Between the two end castings of a 40 mm square servo motor, a frame must hold the stator, take its 0.955 N m and lead 33 W of heat forward while running at about 92 °C. From its front face, the stator (36.05 mm diameter within 0.005, 41 mm long) starts at 3.5 mm and its potting ends at 51.6 mm; each end takes a 35.97 mm spigot 1.5 mm long and a 2 mm dowel at (10.5, -17.5) standing out 2 mm, and M3 tie screws run through at (-15, 15) and (15, -15). M4 screws with 7 mm heads at (16.3, 16.3) and (-16.3, -16.3) need a straight way in from behind, and at the rear of the +y side a grommet 11.2 mm wide and 8.1 mm long seals the wires, where a 10.8 mm tongue also clocks the stator; yearly need, 20,000.

Apart from one notch and four shallow marks, the outside runs straight from end to end, so an extruded 6063-T6 length suits it and needs no draft. That matters under the screw grooves, where only 1.04 mm of wall is left outside the 36 mm bore.

The bore is held to JS6, so the stator is 0.037 to 0.063 mm tight. Heating the frame to 150 °C opens it by about 0.108 mm for assembly. At running heat the fit loses about 0.029 mm and still grips. A shoulder 1 mm wide, with a 35.5 mm bore, stops the stator at 3.5 mm.

The length of 53.5 mm leaves 0.4 mm between the potting and the rear spigot. The notch is 11 mm wide and 8 mm long, open to the rear, so the grommet can be squeezed in and the tongue has 0.1 mm each side. Dowel holes are reamed to 1.98 mm to hold the pins. Both bore ends have 0.3 mm chamfers, which also hold sealant.

The part in build123d (millimetres):

```python
"""Frame."""

from math import cos, radians, sin, tan
from build123d import *

SIDE, CORNER_R = 40, 2.5
GROOVE_OFF, GROOVE_R, GROOVE_EDGE_R = 12, 5, 1.2  # two corner grooves give an M4 screw and its key a way in from behind
FLANGE_L = 10
FRAME_L = 53.5
FRAME_AT = FLANGE_L
LEAD_IN = 0.3
TIE_OFF = 15
TIE_HOLE = 3.4
TIE_SPOTS = [(-TIE_OFF, TIE_OFF), (TIE_OFF, -TIE_OFF)]
DOWEL_SPOT = (10.5, -17.5)
DOWEL_L = 6
DOWEL_OUT = 2
DOWEL_SEAT = 1.98
DOWEL_PILOT = 1.8
DOWEL_ROOM = 0.6
FRAME_BORE, NOTCH_W, NOTCH_L, NOTCH_R = 36, 11, 8, 2
SHOULDER_BORE, SHOULDER_W = 35.5, 1  # the stator stops on it
MARK_D, MARK_DEPTH, MARK_PITCH = 4.8, 0.3, (16.8, 40)  # four round marks in the bottom face
STACK_AT = 13.5


def polar(r, angle):
    return r * cos(radians(angle)), r * sin(radians(angle))


def turned(point, angle):
    c, s = polar(1, angle)
    return (point[0] * c - point[1] * s, point[0] * s + point[1] * c, *point[2:])


def rounded(corners):
    """A polygon from corners (x, y) or (x, y, radius)."""
    with BuildSketch() as shape:
        Polygon(*[c[:2] for c in corners], align=None)
        for x, y, r in (c for c in corners if len(c) > 2):
            fillet(shape.vertices().sort_by_distance((x, y, 0))[0], r)
    face = shape.face()
    return face if face.normal_at().Z > 0 else -face


def body_corners(inset=0.0, top=()):
    """The motor's section: a square with two grooved corners. top: more corners on the cable side."""
    h, g = SIDE / 2 - inset, GROOVE_OFF - inset
    half = [(h, -h, CORNER_R - inset), (h, g, GROOVE_EDGE_R), (g, g, GROOVE_R + inset), (g, h, GROOVE_EDGE_R)]
    return [*half, *top, *[turned(c, 180) for c in half]]


def drill_point(d):
    return d / 2 / tan(radians(59))


def lathe(profile):
    """A round body from its half section (r, z)."""
    with BuildPart() as body:
        with BuildSketch(Plane.XZ):
            Polygon(*profile, align=None)
        revolve(axis=Axis.Z)
    return body.part


def stepped_hole(d, length, core, depth):
    """The room of a blind hole that is opened up to d along length, from z = 0 downward."""
    return lathe([(0, 0), (d / 2, 0), (d / 2, -length), (core / 2, -length), (core / 2, -depth), (0, -depth - drill_point(core))])


with BuildPart() as frame:
    extrude(rounded(body_corners()), FRAME_L)
    with Locations(*TIE_SPOTS):
        Hole(TIE_HOLE / 2)
    Hole(FRAME_BORE / 2)
    chamfer(frame.edges().filter_by(GeomType.CIRCLE).filter_by(lambda e: abs(e.radius - FRAME_BORE / 2) < 0.01), LEAD_IN)
    with BuildSketch(Plane.XY.offset(STACK_AT - FRAME_AT)):
        Circle(FRAME_BORE / 2)
        Circle(SHOULDER_BORE / 2, mode=Mode.SUBTRACT)
    extrude(amount=-SHOULDER_W)
    with BuildSketch(Plane.XZ.offset(-SIDE / 2)):  # notch for the grommet
        with Locations((0, FRAME_L)):
            RectangleRounded(NOTCH_W, 2 * NOTCH_L, NOTCH_R)
    extrude(amount=SIDE / 8, mode=Mode.SUBTRACT)
    with BuildSketch(Plane.XZ.offset(SIDE / 2)):
        with Locations((0, FRAME_L / 2)), GridLocations(*MARK_PITCH, 2, 2):
            Circle(MARK_D / 2)
    extrude(amount=-MARK_DEPTH, mode=Mode.SUBTRACT)
    with Locations(Pos(*DOWEL_SPOT) * Rot(180, 0, 0), (*DOWEL_SPOT, FRAME_L)):
        add(stepped_hole(DOWEL_SEAT, DOWEL_L - DOWEL_OUT, DOWEL_PILOT, DOWEL_L - DOWEL_OUT + DOWEL_ROOM), mode=Mode.SUBTRACT)

result = frame.part
```
